The cellular rubber tyre is stretched over a hub 184 mm across and can still walk off its open side. Design the piece that stops it.

Measure from the hub's flat outer face, centred on the wheel axis. The face reaches to radius 91 and has six M3 threads, 6.5 deep, evenly spaced on a 174 mm circle. In the middle stands a boss 48 across.

The tyre's side is flat from the hub's edge to radius 108, where a wall of rubber rises. It stands 2 mm proud of the face and must be squeezed level with it. It pushes back with about 0.26 MPa wherever it is pressed. Kerbs add up to 150 N sideways.

A wheel cover begins 7.5 mm above the face, and screw heads must stay under it. Expect water and grit. We need 200 a year.

A flat ring does this, because the hub's face already sets how far the tyre is squeezed. I let it overlap the rubber from radius 92 to 102, which leaves 6 mm to the tyre's wall. That band pushes back with 0.26 × 6,095 mm² = 1.6 kN, far more than the 150 N from a kerb.

Each of the six spans between screws carries 264 N over 91 mm. In 3 mm sheet that bends the ring to about 70 MPa at a screw hole, well below the yield of 5052-H32. Ring and button heads together stand 4.7 mm high, under the cover.

The inner radius is 80, so 5.3 mm of metal stays inside the 3.4 mm screw holes. The ring is laser cut from sheet with no bends. Tumbling takes off the burr that would cut into the tyre, and paint keeps the wet off.

The part in CadQuery (millimetres):

```python
"""Rim ring. The rim's outer flange: clamps the bonded tyre against the hub's own."""

import cadquery as cq

ALU_T = 3
RIM_R = 92
FLANGE_R = 102

result = (
    cq.Workplane("XY")
    .circle(FLANGE_R)
    .circle(RIM_R - 12)
    .extrude(ALU_T)
    .cut(
        cq.Workplane("XY")
        .polarArray(87, 30, 360, 6)
        .circle(3.4 / 2)
        .extrude(ALU_T)
    )
)
```
